An over-centre latch holds a folding drone arm open. Its link pulls on an adjustable anchor in the arm's hinge; design that anchor.

Distances run along the pull, from the link's pin:
- Pin: 4 mm, crosswise, between link cheeks 12 mm apart. The link swings 30 degrees on it.
- Hinge lug: from 7 to 14 mm, with a 4.1 mm hole in line with the pull.
- Hinge sleeve: 6 mm below the line of pull, running up into the lug's near face with a 3.3 mm radius. The shut lever lies 6.5 mm above the line.
- Behind the lug: disc springs, 4.2 mm bore, 3.95 mm high when set, then an M4 lock nut 5 mm high.
- Turning the nut must set the pull and take up wear.
- Pull: 740 N with the latch shut.
- Exposed to spray and washing.
- 900 a year.

The anchor is an eye on a threaded shank: the eye takes the pin, and the shank passes through lug and springs to the nut.

The shank is 4 mm, to suit the lug's hole. At the M4 thread's 8.8 mm² the pull gives 740 / 8.8 = 84 MPa, comfortable for stainless 303, which also resists the spray and turns well.

The head is a plain round, 11.6 mm across, so it fills the 12 mm between the cheeks with 0.2 mm to spare each side and keeps the link straight. It clears the sleeve below by 0.2 mm too, and the lever above by 0.7 mm. It is 8 mm long, with a 4.03 mm reamed cross hole in its middle. That leaves 2 mm of metal on the side that the pin pulls against, and 1.3 mm of free travel before the head's lower edge meets the radius at the lug's foot.

The shank ends 24.95 mm from the pin, 2 mm beyond the nut. Its last 9 mm are threaded; the thread begins inside the springs, so the nut can be tightened further as parts wear.

Being round throughout, it is turned from bar and then cross-reamed.

CAD program (FreeCAD, mm):

```python
"""Draw bolt. Its origin is the link's pin, and its z points outward."""

import FreeCAD as App
import Part
from FreeCAD import Vector

LEAD_IN = 0.5
RUNNING_PLAY = 0.03
OUTER_SLEEVE = 62
LINK_PIVOT_X = 48
LATCH_PIN_D = 4
DRAW_HEAD = 8
DRAW_SPRING = (10, 4.2, 3.95)
LEVER_HALF = 5.8


def half_section(corners):
    """The face (radius, z) of a round piece, to revolve about Z."""
    points = [Vector(radius, 0, z) for radius, z in corners]
    return Part.Face(Part.makePolygon(points + points[:1]))


def draw_bolt_end():
    return OUTER_SLEEVE - LINK_PIVOT_X + DRAW_SPRING[2] + 7


head, end = DRAW_HEAD / 2, draw_bolt_end()
bolt = half_section([
    (0, -head),
    (LEVER_HALF, -head),
    (LEVER_HALF, head - LEAD_IN),
    (LEVER_HALF - LEAD_IN, head),
    (2, head),
    (2, end - LEAD_IN),
    (2 - LEAD_IN, end),
    (0, end),
]).revolve(Vector(0, 0, 0), Vector(0, 0, 1), 360)
pin_hole = Part.makeCylinder(
    (LATCH_PIN_D + RUNNING_PLAY) / 2,
    2 * LEVER_HALF + 2,
    Vector(-LEVER_HALF - 1, 0, 0),
    Vector(1, 0, 0),
)

result = bolt.cut(pin_hole)
Part.show(result)
```
